Needed: a bearing support for the upper end of a steering pinion's shaft, close under its sprocket. It sits on a 40 mm square tube whose flat top is 32 mm wide. All positions are from the shaft's axis, along the tube.

- Bearing: 6900, 10 x 22 x 6 mm, put in from above. The shaft has a 13 mm shoulder below it.
- The tube has M4 threaded inserts at ±38 mm and a 25 mm hole for the shaft.
- The support must move 3 mm each way along the tube with the motor, then be clamped.
- The chain's lower edge runs 12 mm above the tube. On the sprocket, the chain reaches 28.2 mm from the axis.
- Chain pull is 126 N at most: 3.2 N m on a 25.3 mm pitch radius.
- Dry indoor use; one piece a year.

A bearing seat wants a bored hole square to its base, so I mill this from 6061 flat bar and cut the seat and both slots in one set-up.

The thickness is 8 mm: 6 mm for the bearing and a 2 mm lip under it. The top then lies 4 mm below the chain. The lip's 18 mm hole holds the outer ring and clears the shaft's 13 mm shoulder. The seat is 21.99 mm, a light press.

The width is 30 mm, which fits the tube's flat and leaves 4 mm of metal beside the bearing.

The slots at ±38 mm are 4.8 mm wide with 6 mm between end centres, for 3 mm of travel each way. Even at the end of travel, a 7 mm screw head stays 38 - 3 - 3.5 = 31.5 mm from the shaft, clear of the chain. A length of 96 mm leaves 4.6 mm beyond each slot.

CAD program (OpenSCAD, mm):

```openscad
// Pinion plate. It slides with the steering motor, and is screwed down last.

$fn = 96;
eps = 0.01;

EDGE_BREAK = 0.3;
SEAT_GRIP = 0.02;
PINION_BEARING = [10, 22, 6];  // bore, outside, width
TENSION = 3;
PINION_PLATE_W = 30;
PINION_PLATE_T = 8;
PINION_PLATE_L = 96;
PINION_PLATE_SCREWS = [-38, 38];
PINION_SLOT = 4.8;
PINION_LIP = 18;

// A slot along y, with its length measured between the end centres.
module slot(length, width) {
    hull()
        for (y = [-length / 2, length / 2])
            translate([0, y])
                circle(d = width);
}

// A bearing's pocket, down from z = 0, with a broken edge at its mouth.
module bearing_seat(bearing, fit = -SEAT_GRIP) {
    r = (bearing[1] + fit) / 2;
    rotate_extrude()
        polygon([
            [0, -bearing[2]],
            [r, -bearing[2]],
            [r, -EDGE_BREAK],
            [r + EDGE_BREAK + eps, eps],
            [0, eps]
        ]);
}

difference() {
    linear_extrude(PINION_PLATE_T)
        difference() {
            square([PINION_PLATE_W, PINION_PLATE_L], center = true);
            circle(d = PINION_LIP);
            for (y = PINION_PLATE_SCREWS)
                translate([0, y])
                    slot(2 * TENSION, PINION_SLOT);
        }
    translate([0, 0, PINION_PLATE_T])
        bearing_seat(PINION_BEARING, -SEAT_GRIP / 2);
}
```
